- Joins the rear legs of a step ladder and carries the rear of its platform.
- The legs' flat inner sides are 354 mm apart and 20 mm deep. They lean 26° when the ladder stands open.
- Plastic saddles cup the last 19 mm at each end, and the platform lands on them. Their pads need a top that is level when open.
- Load: up to 1,700 N, down on one saddle, about 13 mm from the leg.
- A sprung hook under the platform comes down behind this part and must catch below an edge, 11 mm under the top's rear corner. It reaches 7 mm in and is 4.5 mm high.
- Screws can be driven lengthwise through the legs into its ends.
- It must stay within the legs' depth. Indoor use.
- One per ladder, 60,000 a year.

With the load so close to the legs, the bar hardly bends; its ends and the hook decide the shape. It is one 6063-T6 extrusion, 10 mm deep and about 34 mm high, sawn square to 354 mm and anodised, with no drilling.

Two 3.8 mm ports, 24 mm apart, take 4.8 mm tapping screws at each end. The pair stops the bar from turning, and each screw carries about 850 N in shear. The ports open into the middle channel, so the die has no small closed cores.

The back is open for 12 mm. The wall above the opening ends in a lip, which is the edge that the hook catches, and the channel behind it is deep enough for the hook's 7 mm. The top slopes 26° to the section, so it lies level when the legs lean.

The part in FreeCAD (millimetres):

```python
"""Upper crossbar."""

from math import radians, tan

import FreeCAD as App
import Part
from FreeCAD import Vector

TUBE_W = 38
TRACK = 392  # between the middles of the legs
INSIDE = (TRACK - TUBE_W) / 2
LEG_LEAN = 26
BAR_D, BAR_UP, BAR_DOWN, BAR_SCREW = 10, 16.5, 16, 12
BAR_WALL, BAR_VOID, BAR_PORT, BAR_LIP = 1.4, 9.2, 3.8, 3  # the back is open under a lip, which the catch hooks


def bar_outline():
    """x is forward and y up the leg."""
    half, slope = BAR_D / 2, tan(radians(LEG_LEAN))
    points = [
        (-half, -BAR_DOWN),
        (half, -BAR_DOWN),
        (half, BAR_UP + half * slope),
        (-half, BAR_UP - half * slope),
    ]
    return Part.Face(Part.makePolygon([Vector(x, -INSIDE, y) for x, y in points + points[:1]]))


def long_box(x, z, width, height):
    return Part.makeBox(width, 2 * INSIDE, height, Vector(x, -INSIDE, z))


def long_edges(shape):
    return [e for e in shape.Edges if abs(e.CenterOfMass.y) < 1]


void = long_box(BAR_WALL - BAR_D / 2, -BAR_VOID, BAR_D - 2 * BAR_WALL, 2 * BAR_VOID)
void = void.makeFillet(0.5, long_edges(void))
back = long_box(-BAR_D, -BAR_VOID, BAR_D, BAR_LIP + BAR_VOID)
slot = long_box(-BAR_PORT / 4, -BAR_SCREW, BAR_PORT / 2, 2 * BAR_SCREW)
ports = [
    Part.makeCylinder(BAR_PORT / 2, 2 * INSIDE, Vector(0, -INSIDE, z), Vector(0, 1, 0))
    for z in (-BAR_SCREW, BAR_SCREW)
]

bar = bar_outline().extrude(Vector(0, 2 * INSIDE, 0))
bar = bar.makeFillet(1.5, long_edges(bar))
bar = bar.cut(void).cut(back).removeSplitter()
lip = [
    e
    for e in long_edges(bar)
    if e.CenterOfMass.x < 0 and abs(e.CenterOfMass.z - BAR_LIP) < 0.1
]
bar = bar.makeFillet(0.4, lip)
bar = bar.cut(slot)
for port in ports:
    bar = bar.cut(port)

result = bar.removeSplitter()
Part.show(result)
```
